- Body of a robot elbow: it holds a drive unit and turns the load path through a right angle. A second copy holds the forearm's root instead.
- Datum: the front face, on the joint's axis.
- Front: a flange 195 mm across seats 24 mm deep, with a 160 mm spigot behind it and twelve M6 screws on a 180 mm circle. A rubber seal, 205 to 212 mm, rubs on the front face.
- Side: a 186 mm spigot, 28 mm long, enters square to the axis at 160 mm; its mouth lies 187 mm from the axis. Ten radial M8 countersunk screws hold it.
- Rear: a cap closes a face tilted 10°, which crosses the axis at 256.5 mm. Four M4 screws on a 248 mm circle; a 180 mm circuit board passes here, and so does the heat pad on its plate, which needs a 219 mm circle.
- A heat pad, 3 mm thick and squeezed to 2 mm, presses on the inner wall at radius 128 mm, 215 to 225 mm from the front face.
- Peak moment 1,147 N m. Outdoor use. 40 a year.

Three large mouths and a thin shell between them suit a casting. At 40 a year a sand pattern pays and a die doesn't. One core fills the whole inside. A356 casts well and carries heat from the pad.

The barrel is 266 mm outside with a 5 mm wall, which puts the inner face where the pad needs it. That face stays as cast, though, and a sand core can leave it 1 mm out, which is all the squeeze that the pad has: measure the gap in each casting, and fit a pad half as thick again. Strength is no issue: in the 216 mm neck, 1,147 N m on 171,000 mm³ is 7 MPa, so the wall is set by casting. Metal is added only at the mouths: a 16 mm ring for the M6 threads, 13.5 mm round the side socket for the countersunk heads, and a 16 mm lip for the cap, which leaves a 234 mm opening for the board and the pad's plate.

The mouths are milled, and the front face is finished for the seal. A shallow milled band over the side screws lets a strip cover them. Seven grooves along the back hardly help cooling: 1.4 mm deep, they add 5 mm to a girth of 836 mm, or 0.6%. Only looks speak for them, and they leave 3.6 mm of wall, or 2.6 mm where the core lies 1 mm out. Sand casting wants at least 3 mm: leave them off the pattern.

CAD program (CadQuery, mm):

```python
"""Elbow housing."""

import math
import cadquery as cq

SLIP = 0.06
LEAD = 0.5
BAND = 1.5
SINK = 0.6
CAP_SLANT = 10
CAP_SCREWS = (26, 122)
FLUTES, FLUTE_PITCH = 7, 7  # shallow grooves along the back of housing and cap, and degrees between them
GASKET = 1
ELBOW_LENGTH = 300

barrel, neck, taper, neck_z, neck_x = 266, 216, 80, 160, 187
crown, blend, wall, lip, cap_m = 18, 10, 5, 16, 4
flute_d, flute_depth = 10, 1.4
socket, socket_depth = 186, 28
radial_m, radial_clear, radial_n = 8, 9, 10
seat, nose_ring = 24, 16
flange, flange_pcd, flange_m, flange_n = 195, 180, 6, 12
gear = 160
radial_at = socket_depth / 2 + 1
cap_pcd = barrel - lip - 2
length = ELBOW_LENGTH


def sin(degrees):
    return math.sin(math.radians(degrees))


def cos(degrees):
    return math.cos(math.radians(degrees))


def outline(*corners):
    """A polygon; a third number rounds that corner."""
    points = [c[:2] for c in corners]
    sketch = cq.Sketch().polygon(points + points[:1])
    for u, v, *radius in corners:
        if radius:
            corner = cq.selectors.NearestToPointSelector((u, v, 0))
            sketch = sketch.reset().vertices(corner).fillet(radius[0])
    return sketch.reset()


def turned(plane, *corners):
    """A round piece from the (diameter, z) corners of its section."""
    return (
        cq.Workplane(plane)
        .polyline([(d / 2, z) for d, z in corners])
        .close()
        .revolve(360, (0, 0, 0), (0, 1, 0))
    )


def above(plane, offset=0):
    """All that lies beyond a slanted plane."""
    return cq.Workplane(plane).workplane(offset=offset).rect(2 * length, 2 * length).extrude(length)


# The slanted face between housing and cap, at its middle.
top = cq.Plane(
    origin=(0, 0, length - crown - 2 * GASKET - barrel / 2 * sin(CAP_SLANT) / cos(CAP_SLANT)),
    xDir=(cos(CAP_SLANT), 0, sin(CAP_SLANT)),
    normal=(-sin(CAP_SLANT), 0, cos(CAP_SLANT)),
)

skin_section = outline(
    (0, 0), (neck / 2, 0), (barrel / 2, taper, 0.3 * barrel), (barrel / 2, length, crown), (0, length)
)
skin = (
    cq.Workplane("XZ")
    .placeSketch(skin_section)
    .revolve(360, (0, 0, 0), (0, 1, 0))
    .union(
        cq.Workplane(cq.Plane(origin=(0, 0, neck_z), xDir=(0, 0, 1), normal=(1, 0, 0)))
        .circle(neck / 2)
        .extrude(neck_x)
    )
    .edges("%BSPLINE")
    .fillet(blend)
)

# What the core leaves hollow between the nose ring, the socket ring and the lip.
floor, inner = seat + nose_ring, barrel / 2 - wall
at_floor = neck / 2 + (barrel - neck) / 2 * floor / taper - 1.2 * wall
ring_x = neck_x - socket_depth - wall
neck_bore = neck - 2 * wall
step = (neck_bore - socket) / 2 + 4
room_section = outline(
    (0, floor), (at_floor, floor, 3), (inner, taper + 1, 0.2 * barrel), (inner, length), (0, length)
)
neck_room = turned(
    cq.Plane(origin=(0, 0, neck_z), xDir=(0, 0, 1), normal=(0, 1, 0)),
    (0, 0), (neck_bore, 0), (neck_bore, ring_x - step), (socket - 8, ring_x), (socket - 8, neck_x), (0, neck_x),
)
room = (
    cq.Workplane("XZ")
    .placeSketch(room_section)
    .revolve(360, (0, 0, 0), (0, 1, 0))
    .union(neck_room)
    .cut(above(top, -2 * cap_m))
    .faces(">Z")
    .edges()
    .fillet(2)
)

part = skin.cut(above(top)).cut(room)

bore = gear + SLIP
part = part.cut(
    turned(
        "XZ",
        (0, 0), (flange + 1, 0), (flange + 1, seat), (bore + 2 * LEAD, seat), (bore, seat + LEAD),
        (bore, seat + nose_ring + 1), (0, seat + nose_ring + 1),
    )
)  # reducer seat
part = part.cut(
    cq.Workplane("XY", origin=(0, 0, seat))
    .polarArray(flange_pcd / 2, 180 / flange_n, 360, flange_n)
    .circle(flange_m / 2)
    .extrude(nose_ring + 1)
)

# The bore for a spigot, the seat of the band, and the countersunk holes under it.
band_seat = neck - 2 * BAND
mouth = cq.Plane(origin=(neck_x, 0, neck_z), xDir=(0, 0, 1), normal=(0, 1, 0))
part = part.cut(
    turned(mouth, (0, 0), (socket + 2, 0), (socket, -1), (socket, -socket_depth), (0, -socket_depth))
)
part = part.cut(
    turned(
        mouth,
        (band_seat, -socket_depth - 1), (neck + 3 * blend, -socket_depth - 1), (neck + 3 * blend, 0), (band_seat, 0),
    )
)
hole_r, sink_r, hole_depth = radial_clear / 2, 1.12 * radial_m + SINK, (neck - socket) / 2
screw = (
    cq.Workplane("XY")
    .polyline([(0, 0), (0, sink_r), (hole_r - sink_r, hole_r), (-hole_depth, hole_r), (-hole_depth, 0)])
    .close()
    .revolve(360, (0, 0, 0), (1, 0, 0))
    .val()
)
part = part.cut(
    cq.Workplane(cq.Plane(origin=(neck_x - radial_at, 0, neck_z), xDir=(0, 0, 1), normal=(1, 0, 0)))
    .polarArray(band_seat / 2, 180 / radial_n, 360, radial_n)
    .eachpoint(lambda place: screw.moved(place), True)
)

part = part.cut(cq.Workplane(top).circle(barrel / 2 - lip).extrude(-(2 * cap_m + 1)))
cap_screws = [
    (cap_pcd / 2 * cos(angle), side * cap_pcd / 2 * sin(angle)) for angle in CAP_SCREWS for side in (-1, 1)
]
part = part.cut(cq.Workplane(top).pushPoints(cap_screws).circle(cap_m / 2).extrude(-(2 * cap_m + 1)))

# The round grooves, opposite the neck.
part = part.cut(
    cq.Workplane("XY")
    .polarArray(
        (barrel + flute_d) / 2 - flute_depth,
        180 - FLUTE_PITCH * (FLUTES // 2),
        FLUTE_PITCH * (FLUTES - 1),
        FLUTES,
    )
    .circle(flute_d / 2)
    .extrude(length)
)

result = part
```
